Inside a camera's sealed can, of 56 mm bore, a small gearmotor turns the roll spindle. I need the part that holds the motor and the slip ring in place. Take the spindle's axis as the origin.

- Three M3 posts stand 22 mm from the axis, 120° apart, the first straight up.
- The motor's shaft is 19.2 mm below the axis, where its 16-tooth pinion meets a 32-tooth gear of module 0.8. The motor has a pilot 6 mm across and 2 mm high, and two M2 threads 11 mm apart, level with its shaft.
- The slip ring sits behind, on the axis, with two M2 screw holes 20 mm apart, also level. Its 5.8 mm rotor passes forward into the spindle.

The motor gives 0.3 N m. The gears have only 0.08 mm of backlash, so the centre distance matters more than strength. The air inside is dry.

A flat disc is enough: the motor's 0.3 N m puts 0.3/0.0064 = 47 N on the pinion's teeth. I laser-cut it from 2 mm stainless 316, as thick as the motor's pilot is high. At 55 mm across it clears the can by 0.5 mm all round.

What counts is where the holes lie, so they are finished in one drill jig after cutting. The motor's seat is reamed to 6.05 mm. The three post holes are 3.2 mm instead of the usual 3.4, since these screws also locate the pinion. That still leaves 0.1 mm of shift each way, about what the backlash allows, so the motor runs the large gear through a full turn as the screws are tightened, and its current must not rise at any point. Turning the gears by hand would tell nothing, as the motor's 560:1 gearbox holds the pinion.

The slip ring's two M2 threads are cut straight into the plate, five turns deep, which saves nuts in a narrow can. An 11 mm centre hole passes the rotor.

The part in FreeCAD (millimetres):

```python
"""Roll motor plate."""

import math
import FreeCAD as App
import Part
from FreeCAD import Vector

CLEAR = {2: 2.4, 3: 3.4, 4: 4.5, 5: 5.5, 6: 6.6, 8: 8.1}
CAM_M = 0.8
CAM_PINION_Z = 16
CAM_GEAR_Z = 32
CAM_STEP = CAM_M * (CAM_PINION_Z + CAM_GEAR_Z) / 2
CAM_MOTOR_PILOT = (6, 2)
CAM_MOTOR_BOLTS = 11
ROLL_NUT = (10, 0.75, 14, 2.5)
ROLL_STANDOFF_R = 22
ROLL_PLATE_D = 55
ROLL_PLATE_T = 2
ROLL_PLATE_HOLE_D = 3.2  # ISO 273 fine: the plate's screws locate the pinion in its mesh
SLIP_RING_EARS = 20


def drill(part, *patterns):
    """Cuts hole patterns into the part."""
    tools = [Part.makeCylinder(d / 2, ROLL_PLATE_T, Vector(x, y, 0)) for at, d in patterns for x, y in at]
    return part.cut(tools)


def ring_of(radius, count, start=0):
    return [(radius * math.cos(a), radius * math.sin(a)) for a in (math.radians(start + 360 * k / count) for k in range(count))]


ROLL_POSTS = ring_of(ROLL_STANDOFF_R, 3, 90)
ROLL_PLATE_HOLES = (ROLL_POSTS, ROLL_PLATE_HOLE_D)
ROLL_MOTOR_SEAT = ([(0, -CAM_STEP)], CAM_MOTOR_PILOT[0] + 0.05)
ROLL_MOTOR_SCREWS = ([(k * CAM_MOTOR_BOLTS / 2, -CAM_STEP) for k in (-1, 1)], CLEAR[2])
SLIP_RING_SCREWS = (ring_of(SLIP_RING_EARS / 2, 2), 2)

plate = Part.makeCylinder(ROLL_PLATE_D / 2, ROLL_PLATE_T)
plate = plate.cut(Part.makeCylinder((ROLL_NUT[0] + 1) / 2, ROLL_PLATE_T))
plate = drill(plate, ROLL_PLATE_HOLES, ROLL_MOTOR_SEAT, SLIP_RING_SCREWS, ROLL_MOTOR_SCREWS)

result = plate
Part.show(result)
```
